Design the driving pinion of a 10:1 planetary stage. The fixed ring has 81 teeth, so the pinion needs nine.

Measure from the front faces of the three planets, plus toward the motor. The planets are 10 wide, with 35 teeth, module 0.6, pressure angle 20°, left-hand helix 11° and shift -0.25; their teeth are thinned by 0.012 for backlash, and their centres lie 13.7 from the axis. They are already in place when the pinion is twisted in from behind. Ahead of it is a blind Ø12 bore with its floor at -2.2.

The pinion is driven by a steel hub with a Ø8 bore, which opens at 15.8 and ends in a stop at 21.2. The joint must stay tight for life. The pinion should be able to give sideways a little, so that it centres itself between the planets.

Torque is 2.3 Nm rated and 4.5 Nm peak, both ways, at up to 6,000 rpm in grease. Quantity: 3,000 a year.

Nine teeth would be undercut at standard depth, so they get a profile shift of +0.70, which also suits the 13.7 mm centres. The tips are cut back to Ø7.3 to keep a land. The steel is 16MnCr5, hobbed and then case hardened for hard flanks over a tough core.

The toothed part is 11.3 mm long and starts 1.2 mm ahead of the planets. A 0.6 mm chamfer at its front helps it find their teeth. The lead is corrected, as the pinion winds up under load and the helix tips the planets: from a crest 4.5 mm behind the pinion's own front its teeth thin both ways along a parabola, by 0.012 mm at the driven end.

Behind the teeth a Ø4.8 neck gives the hob room to run out and lets the pinion flex sideways. At 4.5 Nm it sees 16 × 4,500 / (π × 4.8³) = 207 MPa of shear, so both ends blend with R1.5 instead of a sharp corner.

The shank is ground up to 0.035 mm over Ø8 and pressed into the hub. With 4.8 mm of grip, half that interference still holds about 8 Nm.

The part in CadQuery (millimetres):

```python
"""Sun gear. Pinion on a shank that is pressed into the hub. The lead correction is too fine to draw.

Origin in the front of the teeth, 1.2 ahead of the planets' front faces; plus Z runs toward the motor.
"""

import math
import cadquery as cq

LEAD = 0.3  # lead-in on bores and shaft ends
MODULE, PRESSURE_ANGLE, HELIX = 0.6, 20, 11
SUN_TEETH = 9
PLANET_TEETH = 35
ORBIT_R, PLANET_SHIFT = 13.7, -0.25
FACE_MODULE = MODULE / math.cos(math.radians(HELIX))
FACE_PRESSURE = math.atan(math.tan(math.radians(PRESSURE_ANGLE)) / math.cos(math.radians(HELIX)))


def involute(angle):
    return math.tan(angle) - angle


def shift_to_mesh(teeth):
    """The profile shift that brings a mesh to ORBIT_R. Teeth and shift are the sum of its two gears, or for the ring their difference."""
    working = math.acos(FACE_MODULE * teeth / 2 * math.cos(FACE_PRESSURE) / ORBIT_R)
    return (involute(working) - involute(FACE_PRESSURE)) * teeth / 2 / math.tan(math.radians(PRESSURE_ANGLE))


SUN_SHIFT = shift_to_mesh(SUN_TEETH + PLANET_TEETH) - PLANET_SHIFT  # +0.70
SUN_ROOT_D = FACE_MODULE * SUN_TEETH - 2 * MODULE * (1.25 - SUN_SHIFT)
SUN_TIP_D = 7.3
ROOT_FILLET = 0.3 * MODULE
MESH_AT = 22.5  # middle of the gears; this and SUN_AT count from the gearbox's mounting face, 17.5 ahead of the planets' front faces
TOOTH_LEAD = 0.6
SUN_AT, SUN_W = 16.3, 11.3
SUN_NECK_D, SUN_NECK_L, SUN_NECK_R = 4.8, 4.4, 1.5  # the hob runs out here; 210 MPa of shear at peak torque
SUN_SHANK_D, SUN_SHANK_TIGHT, SUN_L = 8, 0.035, 22.4


def half_section(*corners):
    """Half of a turned section, from (diameter, z) corners."""
    points = [(d / 2, z) for d, z in corners]
    return cq.Sketch().polygon(points + points[:1])


def turned(section):
    """A half section revolved about Z."""
    return cq.Workplane("XZ").placeSketch(section).revolve(360, (0, 0, 0), (0, 1, 0))


def polar(r, degrees):
    return r * math.cos(math.radians(degrees)), r * math.sin(math.radians(degrees))


def helix_lead(teeth):
    return math.pi * FACE_MODULE * teeth / math.tan(math.radians(HELIX))


def half_tooth(teeth, shift, d):
    """Half the angle, in degrees, that an involute tooth spans at diameter d."""
    pitch_d = FACE_MODULE * teeth
    at_d = math.acos(min(1, pitch_d * math.cos(FACE_PRESSURE) / d))
    on_pitch_circle = (math.pi / 2 + 2 * shift * math.tan(math.radians(PRESSURE_ANGLE))) / teeth
    return math.degrees(on_pitch_circle + involute(FACE_PRESSURE) - involute(at_d))


def filleted_flank(teeth, shift, root_d, tip_d, root_r):
    """Foot and middle of the root fillet, then the flank from the fillet to the tip, all as (radius, half angle)."""
    diameters = [root_d + (tip_d - root_d) * k / 7 for k in range(8)]
    flank = cq.Edge.makeSpline([cq.Vector(*polar(d / 2, half_tooth(teeth, shift, d))) for d in diameters])

    def fillet_center(at):
        along = flank.tangentAt(at)
        return flank.positionAt(at) + cq.Vector(-along.y, along.x) * root_r

    # Slide the fillet up the flank until it touches the root circle
    low, high = 0.0, 1.0
    for _ in range(40):
        at = (low + high) / 2
        if fillet_center(at).Length < root_d / 2 + root_r:
            low = at
        else:
            high = at

    center, end = fillet_center(at), flank.positionAt(at)
    foot = center.normalized() * (root_d / 2)
    middle = center + ((foot - center) + (end - center)).normalized() * root_r
    points = [foot, middle] + [flank.positionAt(at + (1 - at) * k / 15) for k in range(16)]
    spans = [(p.Length, math.degrees(math.atan2(p.y, p.x))) for p in points]
    return spans[0], spans[1], spans[2:]


def helical_gear(teeth, shift, root_d, tip_d, hand, z_from, z_to, z_mesh, root_r=ROOT_FILLET):
    """A toothed cylinder with a tooth on +X at z_mesh; hand is 1 for right and -1 for left."""
    twist = hand * 360 / helix_lead(teeth)
    (foot_r, foot), (fillet_r, fillet), spans = filleted_flank(teeth, shift, root_d, tip_d, root_r)
    start = twist * (z_from - z_mesh)
    outline = cq.Workplane("XY", origin=(0, 0, z_from)).moveTo(*polar(foot_r, start - foot))
    for tooth in range(teeth):
        middle = 360 * tooth / teeth + start
        rising = [polar(r, middle - span) for r, span in spans]
        falling = [polar(r, middle + span) for r, span in reversed(spans)]
        outline = (
            outline.threePointArc(polar(fillet_r, middle - fillet), rising[0])
            .spline(rising[1:], includeCurrent=True)
            .threePointArc(polar(tip_d / 2, middle), falling[0])
            .spline(falling[1:], includeCurrent=True)
            .threePointArc(polar(fillet_r, middle + fillet), polar(foot_r, middle + foot))
            .threePointArc(polar(root_d / 2, middle + 180 / teeth), polar(foot_r, middle + 360 / teeth - foot))
        )
    return outline.close().twistExtrude(z_to - z_from, twist * (z_to - z_from))


shank_d, nose_d = SUN_SHANK_D + SUN_SHANK_TIGHT, SUN_TIP_D - 2 * TOOTH_LEAD
neck_from, neck_to, clear_d = SUN_W + SUN_NECK_R, SUN_W + SUN_NECK_L, shank_d + 1

teeth = helical_gear(SUN_TEETH, SUN_SHIFT, SUN_ROOT_D, SUN_TIP_D, 1, 0, neck_from + 0.5, MESH_AT - SUN_AT)
nose = turned(half_section((nose_d, 0), (clear_d, 0), (clear_d, (clear_d - nose_d) / 2)))
shank = turned(half_section((0, neck_from + 0.5), (shank_d, neck_from + 0.5), (shank_d, SUN_L - LEAD), (shank_d - 2 * LEAD, SUN_L), (0, SUN_L)))
# The neck blends into the teeth and into the shank's cone
neck = turned(
    half_section((clear_d, SUN_W), (SUN_NECK_D, SUN_W), (SUN_NECK_D, neck_to), (clear_d, neck_to + (clear_d - SUN_NECK_D) / 2))
    .vertices("<X")
    .fillet(SUN_NECK_R)
)

result = teeth.cut(nose).union(shank).cut(neck)
```
